This housing hangs under a buoy's hatch and keeps its control board dry if water enters the hull. It closes against a flat lid with six M3 threads on a 105 mm circle and a sponge ring, 89 mm inside and 98 mm outside, that works at 2 mm thickness; it holds a 44 x 72 mm board with holes on 36 x 64 mm for 3 x 8 mm thread-forming screws, leaves room for a switch that reaches 17 mm below its top face, and takes an M12 cable gland on each side of the board and a downward antenna with an M6 stud. It must pass a 117.4 mm round hatch opening and be no deeper than 70 mm, and 1,000 are made a year.

Bosses, flange and wall come out of one simple two-plate mould, so I mould the box in ABS with 2.5 mm walls and 1 degree of draft. A round cup, 94 mm across at the top, suits the round seal, and its 116 mm flange just passes the hatch.

The 56 mm depth leaves room for the switch above the board and for leads long enough to plug in with the box beside its lid.

Collars 2 mm high round the six screw holes bear on the lid. They set the sponge's squeeze whatever the screw torque, and their inner edges centre the ring.

Four bosses 7.5 mm high carry the board, because the screws reach 6.4 mm below it. The gland holes, 12.3 mm, sit in the floor 32 mm each side of the middle, where their inside nuts clear the board's edge. The antenna's 6.3 mm hole lies beside one of them.

CAD program (FreeCAD, mm):

```python
"""Control box."""

import math
import FreeCAD as App
import Part
from FreeCAD import Vector


def ring(diameter, count, start=0):
    """Points spaced evenly on a circle."""
    turns = [math.radians(start + 360 * k / count) for k in range(count)]
    return [(diameter / 2 * math.cos(a), diameter / 2 * math.sin(a)) for a in turns]


def oblong(width, length, radius, at=(0, 0)):
    """The corners of a rounded rectangle."""
    return [(at[0] + u * width / 2, at[1] + v * length / 2, radius) for u, v in ((-1, -1), (1, -1), (1, 1), (-1, 1))]


DRAFT = 1
BOX_D = 94
BOX_DEPTH = 56
BOX_WALL = 2.5
BOX_FLANGE = 116
BOX_BOLTS = ring(105, 6)
SEAL_GAP = 2
BOX_GLANDS = [(-32, 0), (32, 0)]
BOX_GLAND_HOLE = 12.3
BOSS_D = 6.4
PILOT_D = 2.3
BOX_BOSS = 7.5
CONTROL_BOLTS = [p[:2] for p in oblong(36, 64, 0)]
KEEL_STUD = (6, 7)
KEEL_AT = (-29, 19)


def rounded(shape, edge_radius, z, radius):
    """Fillet the circular edge of this radius at height z."""
    edges = [e for e in shape.Edges
             if isinstance(e.Curve, Part.Circle)
             and abs(e.Curve.Radius - edge_radius) < 1e-4
             and abs(e.Curve.Center.z - z) < 1e-4]
    return shape.makeFillet(radius, edges)


def post(at, z0, z1, diameter, draft=DRAFT):
    """A moulded boss or core pin: this diameter at its free end z1, wider at its root z0."""
    height = abs(z1 - z0)
    root = diameter / 2 + height * math.tan(math.radians(draft))
    return Part.makeCone(root, diameter / 2, height, Vector(at[0], at[1], z0), Vector(0, 0, z1 - z0))


def box_room():
    r, floor = BOX_D / 2 - BOX_WALL, BOX_WALL - BOX_DEPTH
    r_floor = r + floor * math.tan(math.radians(DRAFT))
    room = Part.makeCone(r_floor, r, -floor, Vector(0, 0, floor))
    return rounded(room, r_floor, floor, 1.5)


r, floor, lean = BOX_D / 2, BOX_WALL - BOX_DEPTH, math.tan(math.radians(DRAFT))
r_bottom, r_neck = r - BOX_DEPTH * lean, r - BOX_WALL * lean

box = Part.makeCone(r_bottom, r_neck, BOX_DEPTH - BOX_WALL, Vector(0, 0, -BOX_DEPTH))
flange = Part.makeCone(BOX_FLANGE / 2 - BOX_WALL * lean, BOX_FLANGE / 2, BOX_WALL, Vector(0, 0, -BOX_WALL))
box = box.fuse(flange).removeSplitter()
box = rounded(box, r_bottom, -BOX_DEPTH, 4)
box = rounded(box, r_neck, -BOX_WALL, 1)
box = box.cut(box_room())

box = box.multiFuse([post(p, floor, floor + BOX_BOSS, BOSS_D) for p in CONTROL_BOLTS]).removeSplitter()
box = box.cut([post(p, floor + BOX_BOSS, floor, PILOT_D - 0.1, 0.6) for p in CONTROL_BOLTS])
# Collars bear on the lid and locate the gasket.
box = box.multiFuse([post(p, 0, SEAL_GAP, BOSS_D + 0.4) for p in BOX_BOLTS]).removeSplitter()
box = box.cut([post(p, -BOX_DEPTH, floor, BOX_GLAND_HOLE) for p in BOX_GLANDS] + [post(KEEL_AT, -BOX_DEPTH, floor, KEEL_STUD[0] + 0.3)])
box = box.cut([post(p, z, 0, 3.4) for p in BOX_BOLTS for z in (-BOX_WALL, SEAL_GAP)])

result = box.removeSplitter()
Part.show(result)
```
